A single colour lamp on a circuit board should make the whole top of a small clear-domed robot glow, without a bright spot and without showing the components. This cover is to do that.

Heights are from the board's top face and radii from the robot's axis, in mm; 0° is the rear and 90° the right.
- Board: radius 12.7, flat face up. Its edge is cut straight 11 from the axis at −90°, and has a notch for leads, 4.4 wide, near 100°, and a slot for the battery leads, 1.2 wide, near −39°; the cover stands on the rest.
- Dome above: inner radius 15.65 about a centre 8.8 below the board's top. It goes on last, from above, with the button in it; the button must pass the cover on its way down.
- Keep clear at the edge (direction, width, height): button −90°, 5.5, 1.2; battery leads and a screw −50°, 8.6, 1.8; antenna 0°, 3.5, 1.5.
- A screw head, 2.7 diameter and 1.2 high, stands at 67°, radius 10.1.
- The cover must not turn or rattle far, and must lift off for service.
- No load but its own weight and drops.
- 30,000 a year.

Nothing loads this cover, so the light decides the material: opal polystyrene, which scatters well, is cheap and moulds easily. A wall of about 1 mm does not by itself keep the glow even. Its inside is at most 4.7 mm above the board. Right above a plain lamp in the middle, each mm² of it gets 1/4.7² = 0.045 of the lamp's intensity, but 8 mm to the side only 0.0034, a thirteenth. A bright spot about 6 mm across would remain. Fine white dots are therefore printed on the inside of the crown, where the wall blurs them: they cover nine tenths of it above the lamp and thin out to none 8 mm from there. A single coat of white lets much of the light through, so they need as many coats as it takes to stop nearly all of it. Above the lamp a tenth of 0.045 then remains, 0.0045, against 0.0034 at 8 mm.

It is a shallow oval bowl that stands on the board and rises 5.7 mm. At the rim its radius is 12.85 mm, and the dome's inside there is 12.94 mm. The dome therefore centres it within 0.1 mm and keeps it down, with no clips or glue. Towards the crown the bowl falls away from the dome, so only the rim can touch.

Reliefs open to the rim clear the button, the battery leads and the antenna. A fourth, 3 mm wide, fits over the screw head and keeps the cover from turning. There is one more low notch at 154°. Since all of them run out at the rim, a two-plate mould forms them without slides. The crown has a small flat for the ejector.

The relief at −50° is 9.8 mm wide, so that it and the button's run into one. At 9.2 mm it would clear the battery leads too, but between the two a splinter of wall would be left, 2.1 mm high and at most 0.2 mm wide and 0.3 mm deep, which would not fill or would break off.

CAD program (CadQuery, mm):

```python
"""Lamp cap. It stands on the main board; the dome centres it by its rim and holds it down.
z = 0 is the dome's centre, 8.8 below the board's top.
White dots printed on the inside of the crown even out the light; they are not drawn."""

import math
import cadquery as cq

GAP = 0.1  # what the flat takes off the crown
BODY_D = 33.5
DOME_R = BODY_D / 2
BOARD_T = 0.8
MAIN_BOARD_Z = 8
CAP_R, CAP_TOP, CAP_Z = 16.1, 14.6, MAIN_BOARD_Z + BOARD_T  # the half axes of its oval section, and its rim
CAP_WALL, CAP_NOTCH = 1, (154, 5.4, 0.9, 60)  # the notch's angle, width and height, and the slope of its flanks
CAP_RELIEFS = ((-90, 8.2, 2.3, 55), (-50, 9.8, 2.1, 87), (0, 4, 1.7, 87), (67, 3, 1.4, 87))  # for button, cell plug, antenna, and the screw head that keeps it from turning; the first two run into one


def radial(angle, r, z):
    """Sketch plane that faces outward from the dome robot's axis; its y is up."""
    a = math.radians(angle)
    return cq.Plane((r * math.cos(a), r * math.sin(a), z), (-math.sin(a), math.cos(a), 0), (math.cos(a), math.sin(a), 0))


def cap_notches(length=DOME_R):
    """Open to the cap's rim."""
    notches = cq.Workplane()
    for angle, width, height, flank in (CAP_NOTCH, *CAP_RELIEFS):
        bottom = width / 2
        top = bottom - height / math.tan(math.radians(flank))
        notches.add(
            cq.Workplane(radial(angle, CAP_R / 3, CAP_Z))
            .polyline([(-bottom, 0), (bottom, 0), (top, height), (-top, height)])
            .close()
            .extrude(length)
        )
    return notches.combine()


def cap_body(inset=0):
    """The cap's outside; with inset, its inside. The crown has a small flat for the ejector"""
    rx, rz = CAP_R - inset, CAP_TOP - inset
    flat_z = rz - GAP
    rim_angle, flat_angle = math.asin(CAP_Z / rz), math.asin(flat_z / rz)
    return (
        cq.Workplane("XZ")
        .moveTo(0, CAP_Z)
        .lineTo(rx * math.cos(rim_angle), CAP_Z)
        .ellipseArc(rx, rz, math.degrees(rim_angle), math.degrees(flat_angle))
        .lineTo(0, flat_z)
        .close()
        .revolve(360, (0, 0, 0), (0, 1, 0))
    )


result = cap_body().cut(cap_body(CAP_WALL)).cut(cap_notches())
```
